- Upper end of a forearm crutch: it steadies the forearm while the hand carries the load on the grip.
- Datum: the top end of a 19 mm tube, on its axis; z up, x toward the forearm.
- A 6 mm cross pin passes through the tube along x, at z −17 mm.
- At the shortest setting, a collar on the tube below comes up to z −41.
- The forearm with its sleeve is up to 80 mm across. It runs parallel to the tube, on the +x side, and must not rub on the tube or its joint.
- The arm enters and leaves sideways, from +x, without the other hand's help.
- Load: 106 N sideways. That is 400 N on the hand, 65 mm from the tube, resisted about 245 mm higher at the shortest setting.
- Indoor use, sweat, falls to the floor. 60 a year.

Socket, offset spine and open ring make a shape with undercuts on several sides. At 60 a year I print it in PA12, which is tough enough to be dropped and needs no mould.

The ring's bore is 88 mm, centred 60 mm from the tube. The passage then begins at x = 16, and the 28 mm socket ends at x = 14, so the arm misses it by 2 mm. The wall is 3 mm thick and springs a little. A 44 mm gap on the far side takes the forearm at its thin end, near the wrist; a thick sleeve is to be tried.

The ring stands from z 11 to z 69. Its mouth flares over the top 22 mm, so that no rim presses below the elbow, and its lower front is cut back at an angle.

The socket reaches down to z −35, clear of the collar, with a 19.3 mm bore and the pin's hole. A spine 24 mm wide joins it to the ring, with an 8 mm slot that leaves two ribs. The ring also has a tab at its rear rim and two studs.

The part in CadQuery (millimetres):

```python
"""Arm cuff. The tube's top end, z 0 in the brief, lies at z 197 here; x and y are the same."""

import math
import cadquery as cq


def sin(angle):
    return math.sin(math.radians(angle))


def cos(angle):
    return math.cos(math.radians(angle))


TUBE_D = 22
INNER_TUBE_D = 19
BUTTON_HOLE = 6.1
FOREARM_TUBE = (54, 197)
CUFF_PIN_Z = 180
COLLAR_D = 28
ARM_CUFF_BORE, ARM_CUFF_WALL, ARM_CUFF_Z, ARM_CUFF_GAP, CUFF_SOCKET_Z = 88, 3, (208, 266), 44, 162
ARM_CUFF_X = 60  # tube and socket lie outside the forearm's passage
ARM_CUFF_FLARE, ARM_CUFF_FORK, ARM_CUFF_TAB, ARM_CUFF_STUD, ARM_CUFF_STUD_ANGLE = (4, 22), (24, 8), 16, 7, 30


def block(xs, ys, zs):
    size = [b - a for a, b in (xs, ys, zs)]
    return cq.Workplane("XY", origin=(xs[0], ys[0], zs[0])).box(*size, centered=False)


def about(size, middle=0):
    return middle - size / 2, middle + size / 2


def cylinder(x, diameter, z0, z1):
    return cq.Workplane("XY", origin=(x, 0, z0)).circle(diameter / 2).extrude(z1 - z0)


def cuff_flare(diameter):
    """The cuff's mouth opens toward the elbow."""
    spread, height = ARM_CUFF_FLARE
    cone = cq.Solid.makeCone(
        diameter / 2 - spread - 0.5,
        diameter / 2 + spread,
        height,
        pnt=cq.Vector(ARM_CUFF_X - spread, 0, ARM_CUFF_Z[1] - height),
    )
    return cq.Workplane(obj=cone)


outside = ARM_CUFF_BORE + 2 * ARM_CUFF_WALL
(low, high), (fork, slot), wall = ARM_CUFF_Z, ARM_CUFF_FORK, ARM_CUFF_X - outside / 2
rim, bore = wall - 2 * ARM_CUFF_FLARE[0], wall + ARM_CUFF_WALL
spine = [(-7, FOREARM_TUBE[1] - 10), (7, FOREARM_TUBE[1] - 10), (bore + 1, low), (bore + 1, high - 14), (wall - 3, high - 14), (-7, low + 14)]

part = cylinder(ARM_CUFF_X, outside, low, high).union(cuff_flare(outside))

for angle in about(2 * ARM_CUFF_STUD_ANGLE, 180):
    stud_plane = cq.Plane(
        origin=(ARM_CUFF_X, 0, low + 14), xDir=(0, 0, 1), normal=(cos(angle), sin(angle), 0)
    )
    part = part.union(cq.Workplane(stud_plane).circle(ARM_CUFF_STUD / 2).extrude(outside / 2 + 1.5))

part = part.cut(
    cq.Workplane("XZ")
    .polyline([(wall + 22, low), (wall + outside + 7, low), (wall + outside + 7, low + 22)])
    .close()
    .extrude(outside, both=True)
)

collar = (
    cylinder(0, COLLAR_D, CUFF_SOCKET_Z, FOREARM_TUBE[1] + 8)
    .faces("<Z").chamfer(1)
    .faces(">Z").chamfer(3)
)
part = part.union(collar)
part = part.union(cq.Workplane("XZ").polyline(spine).close().extrude(fork / 2, both=True))
part = part.cut(block((-COLLAR_D, wall - 4), about(slot), (low + 2, high - ARM_CUFF_FLARE[1] + 8)))

tab = block((rim - 1, rim + ARM_CUFF_WALL), about(fork), (high - 5, high + ARM_CUFF_TAB)).edges("|Z").fillet(1.5)
part = part.union(tab)

part = (
    part.cut(cylinder(ARM_CUFF_X, ARM_CUFF_BORE, CUFF_SOCKET_Z, high))
    .cut(cuff_flare(ARM_CUFF_BORE))
    .cut(block((ARM_CUFF_X, 2 * outside), about(ARM_CUFF_GAP), (low, high)))
    .cut(cylinder(0, INNER_TUBE_D + 0.3, CUFF_SOCKET_Z, FOREARM_TUBE[1]))
    .cut(cq.Workplane("YZ", origin=(-TUBE_D, 0, CUFF_PIN_Z)).circle(BUTTON_HOLE / 2).extrude(2 * TUBE_D))
)

result = part
```
